In a toy's gearbox the last gear must drive the shaft through an overload clutch. Please design the bush that turns with the shaft, carries the gear and forms the clutch's driven half.

Datum: the case's inner face, z along the shaft, mm.
- Shaft: steel hexagon, 4.5 across flats. A clip stops the bush at z −2.7.
- Case: acetal, bore 7.78 from z −2.5 to 0.
- Gear: acetal, bore 7.78. Its web's underside lies at z 13.4, in a recess Ø17.4 that starts at z 12. That face may be shaped to suit, and the gear may rise 1.5.
- A spring presses the gear down with 26 N, and 6.3 N more for each mm that it rises.
- Above the gear a loose ring (bore 7.8, z 18 to 19) and the spring (inside 8.1) need guiding. The next bush starts at z 21.2.
- A neighbouring wheel leaves a radius of 4.75 from z 8.5 to 11.5.

It carries 0.2 N m and slips between 0.25 and 0.3, greased. 100,000 a year.

The slip torque settles the clutch. Six round posts with 45-degree flanks stand on a flange at 6.5 mm radius, 0.8 mm high, so the gear needs only about half of its free rise. At the top the spring gives 31 N, and with friction of 0.1 the torque is 31 × 6.5 × 1.1 / 0.9 = 246 N mm, about 0.25 N m. The posts also centre the gear while it drives.

The flange is 16.6 mm across and 1.4 mm thick, and fills the gear's recess. Below it the neck stays within 4.52 mm radius to pass the neighbouring wheel, and ends in a shoulder 0.15 mm off the case.

Both journals are 7.6 mm, with 0.18 mm of play. The upper one runs on to z 21 and guides ring and spring.

I injection mould it in PA6, because case and gear are acetal and unlike plastics wear less on each other. The hexagon bore is straight for 5.6 mm at the top, to locate on the shaft, and has draft below.

The model, in FreeCAD:

```python
"""Gear bush. Runs in the case and drives the shaft; its flange carries the clutch's posts."""

import math
import FreeCAD as App
import Part
from FreeCAD import Vector

WHEEL_Z = [(2.5, 5.0), (5.5, 8.0), (8.5, 11.5), (12.0, 17.0)]
END_PLAY = 0.3
SHAFT_FLATS = 4.5
SEAT_LENGTH = 5.6
CLIP_T = 0.6
JOURNAL_D = 7.6
SNUG = 0.04
CLUTCH_POSTS, CLUTCH_R, CLUTCH_POST_D, CLUTCH_POST_HEIGHT, CLUTCH_FLANK = 6, 6.5, 3.0, 0.8, 45.0
FLANGE_D = 16.6
FLANGE_T = 1.4
GEAR_HUB = 1.0
RING_T = 1.0
SPRING_FITTED = 8.0
CLUTCH_Z, RING_Z = WHEEL_Z[3][0] + FLANGE_T, WHEEL_Z[3][1] + GEAR_HUB
SPRING_Z = RING_Z + RING_T
SEAT_Z, BUSH_TOP = SPRING_Z + SPRING_FITTED, SPRING_Z + 2
DOME_Z = SEAT_Z + 1.2 + END_PLAY / 2
CLIP_Z = (-2.7 - CLIP_T, DOME_Z + 2.2)


def pin(at, d, height, angle):
    """A round of that diameter at the point, drawn up and narrowing as it goes."""
    return Part.makeCone(d / 2, d / 2 - height * math.tan(math.radians(angle)), height, at)


def hexagon(flats, z):
    corner = flats / 2 / math.cos(math.radians(30))
    points = [Vector(corner * math.cos(math.radians(n * 60)), corner * math.sin(math.radians(n * 60)), z) for n in range(6)]
    return Part.makePolygon(points + points[:1])


def turned(profile):
    """A solid about Z from its (radius, z) corners."""
    points = [Vector(x, 0, z) for x, z in profile]
    face = Part.Face(Part.makePolygon(points + points[:1]))
    return face.revolve(Vector(0, 0, 0), Vector(0, 0, 1), 360)


def clutch_posts(d, height):
    posts = []
    for n in range(CLUTCH_POSTS):
        a = math.radians(n * 360 / CLUTCH_POSTS)
        at = Vector(CLUTCH_R * math.cos(a), CLUTCH_R * math.sin(a), CLUTCH_Z)
        posts.append(pin(at, d, height, CLUTCH_FLANK))
    return posts


def shaft_bore(low, high, play=SNUG, seat=SEAT_LENGTH):
    """A bore that takes the shaft: a straight seat at the top, and draft from there down to a lead-in."""
    flats, foot = SHAFT_FLATS + play, high - seat
    straight = Part.Face(hexagon(flats, foot)).extrude(Vector(0, 0, seat))
    wide = flats + 2 * (foot - low) * math.tan(math.radians(0.5))
    drafted = Part.makeLoft([hexagon(wide, low), hexagon(flats, foot)], True, True)
    lead_in = pin(Vector(0, 0, low), flats + 1.3, 1.2, 45)
    return straight.multiFuse([drafted, lead_in])


r, low, seat, high = JOURNAL_D / 2, CLIP_Z[0] + CLIP_T, WHEEL_Z[3][0], BUSH_TOP
bush = turned([(0, low), (r - 0.3, low), (r, low + 0.3), (r, END_PLAY / 2), (r + 0.6, END_PLAY / 2), (r + 0.72, seat), (FLANGE_D / 2, seat), (FLANGE_D / 2 - 0.05, CLUTCH_Z),
               (r, CLUTCH_Z), (r, RING_Z), (r - 0.04, high - 0.8), (r - 0.25, high), (0, high)])
bush = bush.multiFuse(clutch_posts(CLUTCH_POST_D, CLUTCH_POST_HEIGHT))
bush = bush.cut(shaft_bore(low, high))

result = bush.removeSplitter()
Part.show(result)
```
